- Weather cover over the hub of a six-armed cargo multirotor. It lifts off for service.
- Datum: hub centre in the plane of the arm axes; arms every 60° from +x, nose toward -y.
- Arm collars, 56 mm in diameter, start 321 mm out. The cover must drop over them from above.
- Two antennas, 22 mm in diameter, stand at (±274, 0) up to 95 mm; their rubber grommets suit a 26 mm hole.
- Inside: a softly mounted box, 66 x 48 mm, centred at (0, -190), top at 70 mm; boards and wiring up to 52 mm high within about 120 mm of the centre.
- The hub's floor plate lies 29 to 31.5 mm below the datum.
- The hub's top plate reaches out to the arm collars; its screw heads stand up to 35 mm above the datum.
- Foam pads round the arm roots, 321 to 329 mm out, close the arm openings from inside; a foam strip closes the joint between skirt and floor plate.
- Six brackets, 24 mm wide, are bonded inside between the arms, with upright faces 267 mm from the centre.
- Sun, rain, rotor wash.
- 80 a year.

A large, light shell at 80 a year suits vacuum forming over one raised tool. ASA stands up to sunlight. The 2.5 mm sheet is drawn down to about 1.8 mm.

Forming decides the shape. The skirt has 3° of draft, every terrace slopes, and most edges are rounded, so the shell releases and doesn't thin sharply there. A sharp foot under a terrace would thin the sheet too, so the tool needs a radius of at least 3 mm there. The foot of the lowest step is drawn with 3 mm outside, which is 4.8 mm on the tool. The foot of the nose climbs from the rim over the step and the crown, and is drawn sharp; the tool is milled there with an 8 mm ball-nosed cutter, which leaves 4 mm. The outline has six points, which cover the arm roots without a wide disc.

The roof rises with what lies under it: 38 mm at the rim, where the antennas pass through flat material, 66 mm at the crown, and 92 mm at the nose. That leaves 20 mm above the soft-mounted box, so it can move. The crown has no groove along its middle. With its floor at 54 mm, a groove's underside would lie at 52.2 mm, only 0.2 mm above the wiring, which a formed shell can't be relied on to keep, and the leads could chafe; its lips would also be more edges to round on the tool. The plain crown leaves 12.2 mm there, and the slopes of the terraces stiffen the roof.

Arm openings are routed 58 mm wide and open at the bottom, which lets the shell drop over the 56 mm collars. The skirt ends 9.5 mm below the floor plate, so water drips off outside the joint.

The model, in CadQuery:

```python
"""Canopy."""

from math import cos, dist, radians, sin, tan
import cadquery as cq

ARM_ANGLES = [0, 60, 120, 180, 240, 300]
CANOPY_T, CANOPY_DRAFT = 1.8, 3  # as drawn from 2.5 sheet
CANOPY_TIP, CANOPY_SHOULDER = (333, 34.5), (274, 57.5)
SKIRT_Z, RIM_Z, STEP_Z, CROWN_Z, NOSE_Z = -41, 38, 45, 66, 92
CANOPY_FLAT = CANOPY_SHOULDER[0] * cos(radians(30)) + CANOPY_SHOULDER[1] * sin(radians(30))
STEP_HALF = [(104, -250), (234, -22), (234, 22), (60, 250)]
CROWN_HALF = [(60, -165), (136, -20), (136, 12), (44, 130)]
NOSE_HALF_W, NOSE_BACK = 62, -140
CANOPY_BLEND, STEP_BLEND = 8, 3  # at the foot of the crown and of the lowest step; the tool's cutter rounds the foot of the nose
ARM_OPENING, OPENING_TOP = 58, 30
ANTENNA_R = 274
ANTENNA_HOLE = 26


def turn(x, y, angle):
    a = radians(angle)
    return x * cos(a) - y * sin(a), x * sin(a) + y * cos(a)


def star(*corners):
    """The six-pointed outline whose arm along x has these corners (r, half width, radius), tip last."""
    arm = [(r, -t, *rest) for r, t, *rest in corners] + list(corners[::-1])
    return [(*turn(r, t, angle), *rest) for angle in ARM_ANGLES for r, t, *rest in arm]


def mirrored(half):
    return half + [(-x, y) for x, y in half[::-1]]


def inset(points, amounts):
    """An anticlockwise polygon with each side moved inward by its amount."""
    lines, out = [], []
    for (p, q), d in zip(zip(points, points[1:] + points[:1]), amounts):
        nx, ny = (p[1] - q[1]) / dist(p, q), (q[0] - p[0]) / dist(p, q)
        lines.append((nx, ny, nx * p[0] + ny * p[1] + d))
    for (a, b, c), (d, e, f) in zip(lines[-1:] + lines[:-1], lines):
        out.append(((c * e - b * f) / (a * e - b * d), (a * f - c * d) / (a * e - b * d)))
    return out


def tier(points, top, bottom, slopes, wall):
    """A terrace with the outline `points` at its top and sides that slope out, less the wall all round."""
    rings = [[cq.Vector(x, y, z) for x, y in inset(points, [wall / cos(radians(s)) - (top - z) * tan(radians(s)) for s in slopes])] for z in (bottom, top - wall)]
    sides = [[rings[0][k - 1], rings[0][k], rings[1][k], rings[1][k - 1]] for k in range(len(points))]
    faces = [cq.Face.makeFromWires(cq.Wire.makePolygon(f, close=True)) for f in sides + [rings[0][::-1], rings[1]]]
    return cq.Workplane(obj=cq.Solid.makeSolid(cq.Shell.makeShell(faces)))


def softened(solid, radius):
    return solid.edges("not <Z").fillet(radius)


def blended(body, z, radius):
    """The body with a fillet round the foot of what stands on its terrace at height z."""
    terrace = body.faces("|Z").filter(lambda f: abs(f.Center().z - z) < 0.01).sort(lambda f: f.Area()).last().val()
    return body.newObject([e for w in terrace.innerWires() for e in w.Edges()]).fillet(radius)


def canopy_body(wall=0, bottom=SKIRT_Z):
    """The canopy's outside, or with a wall the room inside it."""
    nose_front = -CANOPY_FLAT + (NOSE_Z - RIM_Z) * tan(radians(CANOPY_DRAFT))
    body = softened(tier(star(CANOPY_SHOULDER, CANOPY_TIP), RIM_Z, bottom, [CANOPY_DRAFT] * 24, wall), 4 - wall)
    body = body.union(softened(tier(mirrored(STEP_HALF), STEP_Z, RIM_Z - 6, [50] * 7 + [20], wall), 6 - wall))  # leaves room for the foot's radius on the steep front
    body = blended(body, RIM_Z - wall, STEP_BLEND + wall)
    body = body.union(softened(tier(mirrored(CROWN_HALF), CROWN_Z, RIM_Z - 4, [42, 48, 50, 66, 50, 48, 42, 20], wall), 20 - wall))
    body = blended(body, STEP_Z - wall, CANOPY_BLEND + wall)
    return body.union(softened(tier(mirrored([(NOSE_HALF_W, nose_front), (NOSE_HALF_W, NOSE_BACK)]), NOSE_Z, RIM_Z - 10, [12, 30, 12, CANOPY_DRAFT], wall), 15 - wall))


def make_canopy():
    openings = (
        cq.Workplane("XY", origin=(0, 0, OPENING_TOP))
        .polarArray(CANOPY_TIP[0], 0, 360, 6)
        .rect(30, ARM_OPENING)
        .extrude(-80)
    )
    antenna_holes = (
        cq.Workplane("XY", origin=(0, 0, RIM_Z))
        .pushPoints([(ANTENNA_R, 0), (-ANTENNA_R, 0)])
        .circle(ANTENNA_HOLE / 2)
        .extrude(-5)
    )
    return canopy_body().cut(canopy_body(CANOPY_T, SKIRT_Z - 1)).cut(openings).cut(antenna_holes)


result = make_canopy()
```
